The moving top of our platform carries 500 kg, centred up to 500 above it, through 0.5 g sways.

Datum: its middle. Below are six joints on a 265 radius, 14° to either side of the directions 0°, 120° and 240°. Each hangs from two bearing blocks, centred 64.5 either side of the joint, on a line turned 12.5° from the pair's direction, to the opposite side from the joint. A block's foot is 29 along that line and 76 across it. It has four M6 screws on 14 × 63, reaching 9 into your part, and two 6 mm dowels 36 apart across the line. The blocks of a joint must line up exactly.

On top, the payload bolts to eight M10 threads round a 500 square, 250 apart, and a 1 mm tread sheet is bonded on. A hoist must be able to lift the deck alone. 40 a year; keep the moving mass low.

The blocks' feet reach 353 from the middle, so a 750 square covers them all. In 10 mm aluminium it weighs 0.75² × 0.01 × 2,700 = 15 kg; steel would weigh 44.

Thickness follows from the screws: they reach 9 into 10, so they have 1.5 diameters of thread and never touch the tread. The M10 threads are loaded lightly. A 0.5 g sway tips the payload with 500 × 4.9 × 0.5 = 1,225 N m, or about 820 N on each of three threads across 500 mm.

The plate is cut out on the router and drilled in a jig. The dowel holes stay pilots until each joint's blocks are lined up and screwed down; then plate and blocks are reamed together. The plate's holes finish at 5.98; the blocks' are then opened to 6 H7, so the dowels stay in the plate and the blocks push on. Three M6 threads round the middle take hoisting eyes. The outline's edges are broken by 0.3.

The model, in FreeCAD:

```python
"""Deck plate."""

import math
import FreeCAD as App
import Part
from FreeCAD import Vector

BASE_TOP = 130
SEAT_DEPTH = 0.5
DECK_W, DECK_T, DECK_CLIP, DECK_TOP = 750, 10, 38, 919
DECK_EYES = ((-220, -350), (-350, -90), (350, 297))  # three hoisting threads round the deck's middle; two are blanked
PAYLOAD_THREAD, PAYLOAD_PITCH = 10, 250  # eight threads round a 500 square, for the payload
CENTRE_X = 30
PAIRS = (60, 180, 300)
BLOCK_H = 40  # from a bearing block's sole to its pivot
LOWER_R, LOWER_SPREAD, LOWER_H = 555, 7.8, BLOCK_H - SEAT_DEPTH  # joint circle, half the angle within a pair, pivot above the base
UPPER_R, UPPER_SPREAD, UPPER_H = 265, 14, BLOCK_H  # the same under the deck
BLOCK_T = 29
BLOCK_FOOT_T = 11
BLOCK_SCREWS = (14, 63)
DOWEL_L = 20
DOWEL_IN_BLOCK = 10
DOWEL_TIGHT = 5.98
BLOCK_DOWELS = [(0, -18), (0, 18)]  # two keep each block square to its pivot
UPPER_SPAN = 50
EDGE = 0.3  # the break of a cut edge
UP = Vector(0, 0, 1)
FLIP = App.Placement(Vector(0, 0, 0), App.Rotation(Vector(1, 0, 0), 180))


def polar(radius, angle, z):
    return Vector(CENTRE_X + radius * math.cos(math.radians(angle)), radius * math.sin(math.radians(angle)), z)


def pos(x, y, z):
    return App.Placement(Vector(x, y, z), App.Rotation())


DECK_UNDER = DECK_TOP - DECK_T
LOWER = [polar(LOWER_R, pair + hand * LOWER_SPREAD, BASE_TOP + LOWER_H) for pair in PAIRS for hand in (-1, 1)]
UPPER = [polar(UPPER_R, pair + hand * (60 - UPPER_SPREAD), DECK_UNDER - UPPER_H) for pair in PAIRS for hand in (-1, 1)]
ALONG = [(b - a).normalize() for a, b in zip(LOWER, UPPER)]
ACROSS = [u.cross(UP).normalize() for u in ALONG]
HEADS = [App.Placement(b, App.Rotation(x, UP.cross(x), UP)) for b, x in zip(UPPER, ACROSS)]
SIDES = [App.Placement(Vector(0, 0, 0), App.Rotation(UP, angle)) for angle in (0, 180)]


def grid(dx, dy, x=0):
    return [(x + i * dx / 2, j * dy / 2) for i in (-1, 1) for j in (-1, 1)]


def each(frames, *places):
    return [frame * place for frame in frames for place in places]


def xy(place):
    return place.Base.x, place.Base.y


def spots(points, z):
    return [pos(x, y, z) for x, y in points]


def from_below(points, z):
    return each(spots(points, z), FLIP)


UPPER_BLOCKS = each(HEADS, *(side * pos(UPPER_SPAN + BLOCK_T / 2, 0, BLOCK_H) * FLIP for side in SIDES))  # two to a leg
DECK_BOLTS = each(UPPER_BLOCKS, *spots(grid(*BLOCK_SCREWS), BLOCK_FOOT_T))
DECK_PINS = each(UPPER_BLOCKS, *spots(BLOCK_DOWELS, DOWEL_IN_BLOCK - DOWEL_L))


def holes(places, d, depth):
    """Cutters for holes down from the places."""
    cutter = Part.makeCylinder(d / 2, depth, Vector(0, 0, -depth))
    return [cutter.transformed(place.toMatrix()) for place in places]


def lead_ins(places, d, lead_in):
    """Cutters for the chamfers at the holes' mouths."""
    cutter = Part.makeCone(d / 2, d / 2 + lead_in, lead_in, Vector(0, 0, -lead_in))
    return [cutter.transformed(place.toMatrix()) for place in places]


def clipped_square(width, clip):
    a, b = width / 2, width / 2 - clip
    return [(-b, -a), (b, -a), (a, -b), (a, b), (b, a), (-b, a), (-a, b), (-a, -b)]


DECK_DOWELS = [(x - CENTRE_X, y) for x, y in map(xy, DECK_PINS)]
DECK_SCREWS = [(x - CENTRE_X, y) for x, y in map(xy, DECK_BOLTS)]
PAYLOAD_HOLES = [(i * PAYLOAD_PITCH, j * PAYLOAD_PITCH) for i in (-1, 0, 1) for j in (-1, 0, 1) if i or j]

corners = [Vector(x, y, 0) for x, y in clipped_square(DECK_W, DECK_CLIP)]
deck = Part.Face(Part.makePolygon(corners + corners[:1])).extrude(Vector(0, 0, DECK_T))
deck = deck.makeChamfer(EDGE, [e for e in deck.Edges if e.BoundBox.ZLength < DECK_T / 2])

dowels = spots(DECK_DOWELS, DECK_T)
screws = spots(DECK_SCREWS, DECK_T) + from_below(DECK_EYES, 0)  # each thread is countersunk where its mouth lies open
payload = spots(PAYLOAD_HOLES, DECK_T)

deck = deck.cut(
    holes(dowels, DOWEL_TIGHT, DECK_T)
    + holes(screws, 6, DECK_T)
    + holes(payload, PAYLOAD_THREAD, DECK_T)
)
deck = deck.cut(
    lead_ins(dowels, DOWEL_TIGHT, EDGE)
    + lead_ins(screws, 6, EDGE)
    + lead_ins(payload + from_below(PAYLOAD_HOLES, 0), PAYLOAD_THREAD, EDGE)
)

result = deck
Part.show(result)
```
